- Keeps a tall canopy door from bowing and drumming. Each set has four doors, two of them hung the other way up: 1,600 pieces a year.
- The door is a tray of 2 mm steel, 1,083 wide and 1,600 high, with edges folded in 36 deep. The part stands on the inside of its skin.
- Measured from the door's hinge edge, window and door-holder screws reach 556, and the latch begins at 922.
- A soft seal runs round the tray's rim. Its inner edge is 774 above and below mid height, and the part must not touch it.
- The seal pushes back with 35 N/m over 5.3 m, or 185 N. Half of that falls to the latch side, where one latch at mid height holds the door.
- The engine inside shakes the skin all the time it runs.

An upright channel, 100 wide, 36 deep and 1,526 long, folded from 1.5 mm DC01. Its open side faces the door, so the weld closes it to a box with the skin, and the box is far stiffer than the channel alone. Laser and brake make it without tools of its own.

It stands 706 mm from the hinge edge, between window and latch. The widest free piece of skin falls from 1,083 to 656 mm, which makes it harder to set drumming.

The latch holds the door only at mid height, so the seal tries to bend the top and bottom outward. Its 93 N over 1.6 m are 0.058 N/mm. Even the bare channel, with about 30,000 mm⁴, gives way by only 0.058 x 800⁴ / (8 x 210,000 x 30,000) = 0.5 mm at the ends.

The ends stop 11 mm short of the seal. Both are alike, so the piece fits doors hung either way up.

The model, in CadQuery:

```python
"""Door stiffener.

x = 0 is the channel's middle, 706 mm from the door's hinge edge; y runs inward from the outer face of the door's skin; z = 0 is at mid height.
"""

import cadquery as cq

T = 2
DOOR_DEPTH = 36
STIFFENER_W = 100
STIFFENER_T = 1.5
LINING_Z = 763

depth = DOOR_DEPTH + 2 - T

# bends have radius STIFFENER_T inside
inside = (
    cq.Workplane("XY", origin=(0, T, 0))
    .box(STIFFENER_W - 2 * STIFFENER_T, depth - STIFFENER_T, 2 * LINING_Z, centered=(True, False, True))
    .edges("|Z and >Y")
    .fillet(STIFFENER_T)
)

stiffener = (
    cq.Workplane("XY", origin=(0, T, 0))
    .box(STIFFENER_W, depth, 2 * LINING_Z, centered=(True, False, True))
    .edges("|Z and >Y")
    .fillet(2 * STIFFENER_T)
    .cut(inside)
)

result = stiffener
```
